- The catch on a drone's lid for the wire loop of a bought draw latch. Two per drone, 600 a year.
- Datum: a flat on the lid's skirt, midway between two M2 screws 6 mm apart.
- Loop bar when shut: 1.5 mm wire, crosswise, its centre 4.5 mm below the datum and 5.6 mm out from the flat. The loop is 7.7 mm wide inside at the bar.
- Pull: 25 N, downward and leaning 30° out from the flat.
- The body's shoulder lies 5 mm below the datum beside the skirt and falls to 9 mm below it at the bar. Don't touch it.
- The bar must drop in and lift out by hand, from above.
- Exposed to rain and handling.

A small bent strip does this job: screwed to the skirt, out over the shoulder, then up round the bar. I make it from 1 mm stainless steel 304, which needs no coating in the rain. It is laser-cut and formed over mandrels. The screw holes lie close to the first bend, so they are drilled afterwards and stay round. Laser and drill leave sharp edges, which could cut the fingers that lift the loop off the hook. So the flat blanks are tumbled before forming, until their edges are rounded by 0.2 mm, and the drilled holes are countersunk by 0.2 mm on both faces.

The strip is 11 mm wide at the screws. It bends out by about 59°, runs 4 mm and turns up through 125° with a 1 mm inside radius, which cradles the 0.75 mm radius of the wire. The hook opens upward, so the latch's pull seats the bar.

The hook narrows to 6 mm to enter the loop. Where the narrow part begins, the pull's lever is about 2.3 mm: 25 × 2.3 / 1 mm³ = about 58 MPa, well below yield.

CAD program (FreeCAD, mm):

```python
"""Keeper."""

import FreeCAD as App
import Part
from FreeCAD import Vector
from math import atan2, cos, degrees, radians, sin, sqrt, tan

M2_CLEAR = 2.4
HUB_R = 139
HUB_B = 74  # half height of the ellipsoid that the drone's body is cut from
SEAT_Z, SEAT_DEPTH = 19, 0.8  # flats under the two latches
LID_R = 120
LID_EDGE_Z = 36.6
LID_DRAFT = 4
SKIRT_FLAT = 0.75  # depth of the flats under the keepers
LID_SCREW_Z, KEEPER_SCREW_X = 41.1, 3  # height of the two screws, and the distance of each from their middle
LOOP_PIN = (-0.5, 2.9)
WIRE_D = 1.5
LOOP_L = 21
LOOP_TILT = -7
KEEPER_W, KEEPER_T, KEEPER_BEND, KEEPER_TAB = 11, 1, 1, (2.3, -2.1)  # the tab's ends are measured up the skirt from its screws
HOOK_W, HOOK_NECK, HOOK_ANGLE, HOOK_TAIL = 6, (0.5, 2), 125, 1.2


def place(y, z, tilt=0):
    """A placement in the YZ plane, tilted about X."""
    return App.Placement(Vector(0, y, z), App.Rotation(Vector(1, 0, 0), tilt))


SEAT_SKIN_R = HUB_R * sqrt(1 - (SEAT_Z / HUB_B) ** 2)
SEAT_TILT = degrees(atan2(SEAT_Z / HUB_B**2, SEAT_SKIN_R / HUB_R**2))
SEAT = place(-SEAT_SKIN_R, SEAT_Z, 90 - SEAT_TILT) * place(0, -SEAT_DEPTH)
SKIRT = place(-LID_R + (LID_SCREW_Z - LID_EDGE_Z) * tan(radians(LID_DRAFT)), LID_SCREW_Z, 90 - LID_DRAFT) * place(0, -SKIRT_FLAT)
LOOP = place(*LOOP_PIN, LOOP_TILT)
RAMP = (SKIRT.inverse() * SEAT * LOOP * place(LOOP_L + KEEPER_BEND - WIRE_D / 2, 0)).Base - Vector(0, KEEPER_TAB[1], KEEPER_T + KEEPER_BEND)
RAMP_ANGLE = degrees(atan2(RAMP.z, -RAMP.y))
KEEPER_SCREWS = [Vector(side * KEEPER_SCREW_X, 0, 0) for side in (-1, 1)]


def make_keeper():
    """A strip that is screwed to the skirt, runs out over the body's shoulder and hooks up round the loop's bar.
    The origin is the datum on the flat; y points up the skirt and z out from the flat.
    All edges are broken by 0.2, by tumbling and countersinking; they are drawn square."""
    (top, foot), bend = KEEPER_TAB, KEEPER_BEND + KEEPER_T / 2
    knee = Vector(0, foot, KEEPER_T + KEEPER_BEND)  # centres of the two bends
    hook = knee + RAMP
    end_angle = RAMP_ANGLE + HOOK_ANGLE
    tail = Vector(0, -cos(radians(end_angle)), sin(radians(end_angle))) * HOOK_TAIL

    def on_bend(centre, radius, angle):
        a = radians(angle)
        return centre + Vector(0, -sin(a), -cos(a)) * radius

    def strip_side(radius):
        """One side of the strip's profile, from the tab's top to the tail's tip."""
        start = Vector(0, top, knee.z - radius)
        k0, k1, k2 = [on_bend(knee, radius, a) for a in (0, RAMP_ANGLE / 2, RAMP_ANGLE)]
        h0, h1, h2 = [on_bend(hook, radius, a) for a in (RAMP_ANGLE, RAMP_ANGLE + HOOK_ANGLE / 2, end_angle)]
        tip = h2 + tail
        edges = [
            Part.makeLine(start, k0),
            Part.Arc(k0, k1, k2).toShape(),
            Part.makeLine(k2, h0),
            Part.Arc(h0, h1, h2).toShape(),
            Part.makeLine(h2, tip),
        ]
        return start, edges, tip

    outer_start, outer, outer_tip = strip_side(KEEPER_BEND + KEEPER_T)
    inner_start, inner, inner_tip = strip_side(KEEPER_BEND)
    profile = Part.Wire(outer + [Part.makeLine(outer_tip, inner_tip)] + inner[::-1] + [Part.makeLine(inner_start, outer_start)])
    strip = Part.Face(profile).translated(Vector(-KEEPER_W / 2, 0, 0)).extrude(Vector(KEEPER_W, 0, 0))

    # narrow the strip to the hook's width
    points = [(KEEPER_W / 2, HOOK_NECK[0]), (KEEPER_W / 2, KEEPER_W), (HOOK_W / 2, KEEPER_W), (HOOK_W / 2, HOOK_NECK[1])]
    outline = Part.makePolygon([Vector(x, y, -2 * bend) for x, y in points + points[:1]])
    notch = Part.Face(outline).extrude(Vector(0, 0, 4 * bend))
    on_ramp = place(knee.y, knee.z, 180 - RAMP_ANGLE).toMatrix()
    notches = [n.transformed(on_ramp) for n in (notch, notch.mirror(Vector(0, 0, 0), Vector(1, 0, 0)))]

    holes = [Part.makeCylinder(M2_CLEAR / 2, KEEPER_T, screw) for screw in KEEPER_SCREWS]
    return strip.cut(notches + holes)


result = make_keeper()
Part.show(result)
```
